Each free-running wheel of a tracked robot turns on a fixed axle that stands out from a 10 mm aluminium side plate. Measure outward from the plate's outer face.

- The plate has a 20 mm bore, countersunk at 90 degrees to 28 mm on its back. The back lies flat against the hull, so nothing may stand proud there.
- Two ball bearings, 20 mm bore and 12 wide, sit at 38 to 50 and 70 to 82. Loose spacers fill 0 to 38 and 50 to 70. The whole stack must be clamped against the plate.
- A rubber cap closes the wheel; its inside ends at 105.
- Worst load: 3,500 N across the axle, at 60.
- Mud, water and road salt.
- 200 a year, ten to a robot.

The axle is a cantilever, worst at the plate's face: 3,500 × 60 / 785 = 267 MPa on 20 mm. The bearings fix that diameter, so the steel has to provide the margin. I choose 42CrMo4, quenched and tempered, turned from bar and zinc plated.

A 45 degree cone at the back fills the countersink flush and stops the axle from pulling through. Within the plate it measures 20.04 mm, a press fit. Beyond that it is 19.98, so bearings and spacers slide on.

The end carries an M12 thread up to 103 mm, which leaves room for a washer and locknut under the cap. The 20 mm part stops at 81, 1 mm short of the bearing's outer face, so the nut clamps the stack and not the shoulder. The thread's 9.5 mm undercut is the thinnest section. At 35 N m the nut pulls about 14.6 kN, or 206 MPa there.

CAD program (CadQuery, mm):

```python
"""Stub axle."""

import cadquery as cq

BEAM_T = 10
WHEEL_BEARING, BEARING_ZS = (20, 42, 12), (38, 70)  # 6004
NUT_Z = BEARING_ZS[1] + WHEEL_BEARING[2]
AXLE_END = 103
AXLE_HEAD = 28
AXLE_PRESS = 0.04

edge = 0.5

back = -BEAM_T
front = 0

d = WHEEL_BEARING[0]

# Square outer edges get a chamfer; the flanks of grooves stay sharp.
result = (
    cq.Workplane("XZ")
    .polyline([
        (0, back),
        (AXLE_HEAD / 2, back),
        ((d + AXLE_PRESS) / 2, back + 4),
        ((d + AXLE_PRESS) / 2, front),
        ((d - 0.02) / 2, front),
        ((d - 0.02) / 2, NUT_Z - 1 - edge),
        ((d - 0.02) / 2 - edge, NUT_Z - 1),
        (9.5 / 2, NUT_Z - 1),
        (9.5 / 2, NUT_Z + 3),
        (12 / 2, NUT_Z + 3),
        (12 / 2, AXLE_END - 1.2),
        (9.6 / 2, AXLE_END),
        (0, AXLE_END),
    ])
    .close()
    .revolve(360, (0, 0, 0), (0, 1, 0))
)
```
